All supplies of a robot arm enter through one removable plate at the back of its cast base. Datum: the centre of the opening, 96 wide and 120 high, in a flat face 142 × 180 mm.

The casting has M4 threads, right through its wall, at (±57, −55), (±57, 0), (±57, 55) and (0, ±69.5), and a gasket recess of 106 × 130, 1.6 deep.

Find places for:
- a motor socket: 36 mm barrel, 46 mm square flange, M3 on a 38 square
- a signal socket: 23 barrel, 31 flange, M3 on a 23 square
- two M10 air unions with 14 mm hexagons
- a push button and a key switch: 16 mm bodies, 20 mm bezels
- an M12×1 vent
- inside, an M4 earth stud and a circuit board 88 × 48, held on an 80 × 40 pattern

Splash-proof to IP65; plugs are pulled by hand. 1,500 a year.

Many holes in a flat sheet make this a laser-cut blank. Steel of 3.04 mm takes six turns of the sockets' M3 threads and three of the vent's, and lets standoffs and earth stud be clinched in. The small holes are drilled and tapped in a jig.

At 124 × 150 mm the plate covers the recess all round and closes on metal, so the recess sets the gasket's squeeze, not the screws' torque. The eight screws stand outside the gasket, and their threads open into the base. They are set with medium thread lock, which seals them, and so are the sockets' M3 screws.

The heavy sockets sit low, where their cables hang freely. The earth stud points inward, its flush head in the 13.5 mm between their flanges. Button, switch and unions form a row above. The board takes the upper half, inside the opening with 4 mm to spare left and right. The vent goes opposite the board's middle, since 12 mm standoffs leave room for its 6 mm thread. The standoffs are blind, so the board's screws open no way for water.

CAD program (build123d, mm):

```python
"""Connector plate."""

from collections import namedtuple
from build123d import *

PLATE_CORNER = 6
THIN = 3.04
CLEAR = {3: 3.4, 4: 4.5, 5: 5.5, 6: 6.6, 10: 11}
Ring = namedtuple("Ring", "m pcd count start", defaults=[0])  # a bolt circle
SLOT = 4
PANEL = (124, 150)
PANEL_SCREWS = [(x, y) for x in (-57, 57) for y in (-55, 0, 55)] + [(0, -69.5), (0, 69.5)]
POWER_SOCKET, DATA_SOCKET = (-25, -35, 36, 46), (27, -40, 23, 31)  # place on the panel, barrel, flange
PANEL_UNIONS, BUTTON_AT, SELECTOR_AT, UNION_THREAD = [(18, -10), (38, -10)], (-25, -1), (-2, -1), 10
BUTTON = 16
VENT_AT = (0, 34)
VENT = (12, 6, 17, 8)
BOARD_AT = (0, 34)
BOARD_HOLES = (80, 40)
STANDOFF_D = 4.2
EARTH_M = 4
EARTH_STUD_AT = (5, -30)


def spots(where, frame=Location()):
    """The places of a bolt circle or of a list of points."""
    if isinstance(where, Ring):
        return [frame * Rot(0, 0, where.start + 360 * k / where.count) * Pos(where.pcd / 2, 0) for k in range(where.count)]
    return [frame * Pos(x, y) for x, y in where]


def grid(size):
    size = size if isinstance(size, tuple) else (size, size)
    return [(x * size[0] / 2, y * size[1] / 2) for x, y in ((1, 1), (-1, 1), (-1, -1), (1, -1))]


def places(where):
    return [tuple(at.position)[:2] for at in spots(where)]


def plate(size, corner, thick, holes, slots=(), travel=SLOT):
    """A rounded rectangle with holes (diameter, places) and, if given, slots along Y; this plate has none."""
    with BuildPart() as part:
        with BuildSketch():
            RectangleRounded(*size, corner)
            for d, where in holes:
                with Locations(*places(where)):
                    Circle(d / 2, mode=Mode.SUBTRACT)
            for d, where in slots:
                with Locations(*places(where)):
                    SlotCenterToCenter(travel, d, rotation=90, mode=Mode.SUBTRACT)
        extrude(amount=thick)
    return part.part


def socket_screws(socket):
    return [(socket[0] + x, socket[1] + y) for x, y in grid(socket[3] - 8)]


BOARD_SCREWS = [(BOARD_AT[0] + x, BOARD_AT[1] + y) for x, y in grid(BOARD_HOLES)]

sockets = [hole for s in (POWER_SOCKET, DATA_SOCKET) for hole in ((s[2] + 0.5, [s[:2]]), (3, socket_screws(s)))]

result = plate(PANEL, PLATE_CORNER, THIN, [(CLEAR[4], PANEL_SCREWS), (UNION_THREAD + 0.3, PANEL_UNIONS), (BUTTON + 0.3, [BUTTON_AT, SELECTOR_AT]), (STANDOFF_D, BOARD_SCREWS),
                                         (EARTH_M, [EARTH_STUD_AT]), (VENT[0], [VENT_AT]), *sockets])
```
